Our robot's wire feeder sits in an open tray and needs covering on both sides. One side stays shut; the other is a door that swings up over the roof. One part for both would be welcome, at 800 a year.

Datum is the underside of the tray, mid-length on its centre plane. The tray is 206 mm long. Its end walls reach 64.5 mm each side and 160.5 high. Along each side stands a lip up to 16 high; the bend inside its foot ends at a height of 4. One lip's inner face is 67 mm from the centre plane; the other's outer face is at 65, for the door. M3 screws join cover and lip at a height of 10, ±76 along. Hinges on the roof need M3 threads 13 mm from the centre plane, at ±54 and ±70. Inside, an 80 W motor needs air. Drips and spatter come from above.

The two lips leave the same place for the cover's side, from 65 to 67 mm, one inside its lip and one outside. So one L-shaped part in 2 mm DC01 serves both: a side 160.5 mm tall and half of the roof, with a 1 mm gap in the middle where a few drips can still get in. On the fixed side the cover stands inside its lip, where a bare seam catches the water that runs down and lets it seep into the tray. So once that side is screwed on, a bead of sealant goes along the lip's top edge, sloped so that water runs off over the lip. Whoever takes that side off again has to cut the bead and lay a new one. The door stays free of sealant, as it hangs outside its lip and sheds the water.

Air needs openings that don't face up. Ten louvres, each 63 mm long, open downward with a gap of 2.5 mm, so drips run off and most spatter stays out. A turret punch forms them with a standard tool before the single bend. That suits 800 a year, where a press tool for the whole hood wouldn't pay.

All holes are 4.2 mm. That size takes an M3 clinch nut, and it also lets an M3 screw pass, so the same lip holes work on the fixed side and on the door. Powder coat finishes it.

The part in CadQuery (millimetres):

```python
"""Feeder hood."""

import cadquery as cq


def grid(xs, ys):
    return [(x, y) for x in xs for y in ys]


CLINCH_HOLE = 4.2
CASE_REAR = -234
CASE_FRONT = -28
CASE_FLOOR = 113
CASE_TOP = 278
CASE_HALF = 69
CASE_T = 2
HOOD_HALF = (CASE_FRONT - CASE_REAR) / 2
LOUVRE_L, LOUVRE_W, LOUVRE_H, LOUVRES = 63, 9, 4.5, grid((-60, 60), (147, 166, 185, 232, 251))
HINGES_X = (-62, 62)
HINGE_SCREWS = grid((-8, 8), (-13, 13))
HOOD_HOLES = grid((-76, 76), (123,))  # holes at the lip
HINGE_HOLES = [(x + dx, dz) for x in HINGES_X for dx, dz in HINGE_SCREWS if dz > 0]  # holes for the hinges' nuts


def louvre(x, y, z):
    """The wedge of a louvre that opens downward."""
    l, w, h = LOUVRE_L / 2, LOUVRE_W / 2, LOUVRE_H
    wedge = cq.Workplane("YZ").polyline([(-w, 0), (w, 0), (-w, h)]).close().extrude(l, both=True)
    ends = cq.Workplane("XZ").polyline([(-l, 0), (l, 0), (l - h, h), (h - l, h)]).close().extrude(w, both=True)
    return wedge.intersect(ends).translate((x, y, z))


def make_feeder_hood():
    """One side with half of the roof; a second one, turned half round about y, is the door.
    y is up, and the tray's underside lies at y = 113; x runs along the tray from its middle, z out from its centre plane.
    The fixed one gets a bead of sealant along its lip's top edge when it is screwed on; that isn't drawn."""
    t, side = CASE_T, CASE_HALF - CASE_T
    lip = CASE_FLOOR + 2 * t + 0.5
    hood = (
        cq.Workplane("YZ")
        .moveTo(CASE_TOP, 0.5)
        .lineTo(CASE_TOP, side - 2 * t)
        .tangentArcPoint((-2 * t, 2 * t), relative=True)
        .lineTo(lip, side)
        .lineTo(lip, side - t)
        .lineTo(CASE_TOP - 2 * t, side - t)
        .tangentArcPoint((t, -t), relative=True)
        .lineTo(CASE_TOP - t, 0.5)
        .close()
        .extrude(HOOD_HALF, both=True)
    )
    for x, y in LOUVRES:
        hood = hood.union(louvre(x, y, side))
    for x, y in LOUVRES:
        hood = hood.cut(louvre(x, y, side - t))

    lip_holes = cq.Workplane("XY", origin=(0, 0, side)).pushPoints(HOOD_HOLES).circle(CLINCH_HOLE / 2).extrude(-t)
    hinge_holes = cq.Workplane("XZ", origin=(0, CASE_TOP, 0)).pushPoints(HINGE_HOLES).circle(CLINCH_HOLE / 2).extrude(t)
    return hood.cut(lip_holes).cut(hinge_holes)


result = make_feeder_hood()
```
